- Joins a plastic lid to a plastic box at one of two hinges and lets the lid swing about 200°.
- The hinge is 49 mm long: a box knuckle of 20 mm in the middle, a lid lug of 14.2 mm on each side, 0.3 mm gaps.
- One 3.5 mm hole runs through all three.
- Goes in from one end, after the lid is in place, and must not work out again.
- Must turn with the lid, not wear the lid's holes.
- Carries 50 N across its axis from the lid seal.
- Outdoors, in rain; 40,000 a year.

Strength doesn't size this pin. At 3.3 mm diameter the load is shared by two sections of 8.6 mm², and 50 / (2 x 8.6) is only 3 MPa. The diameter follows the hole, with 0.2 mm of play so that the pin turns freely in the box knuckle.

To stay in and turn with the lid, the pin has a 12 mm knurl under its head. The knurl is rolled to about 3.75 mm over its crests and bites into the first lid lug, which is 14.2 mm long, so it never reaches the knuckle. A 6 mm head, 1.2 mm high, stops the pin at the right depth.

The shank is 48 mm long and ends 1 mm inside the far lug. A 0.5 mm chamfer leads it through the three holes. Stainless 304 wire resists the rain, and a 6 mm head, under two wire diameters, can be formed in one blow.

The model, in CadQuery:

```python
"""Hinge pin."""

import cadquery as cq

PIN_D = 3.3
PIN_LENGTH = 48
PIN_HEAD_D = 6
PIN_HEAD_H = 1.2
KNURL_D, KNURL_LENGTH = 3.55, 12  # rolled up to 3.75 over its crests; drawn plain

pin = (
    cq.Workplane("XY")
    .circle(PIN_HEAD_D / 2)
    .extrude(PIN_HEAD_H)
    .faces(">Z")
    .edges()
    .fillet(0.5)
)
knurl = cq.Workplane("XY").circle(KNURL_D / 2).extrude(-KNURL_LENGTH)
shank = cq.Workplane("XY").circle(PIN_D / 2).extrude(-PIN_LENGTH).faces("<Z").edges().chamfer(0.5)

result = pin.union(knurl).union(shank)
```
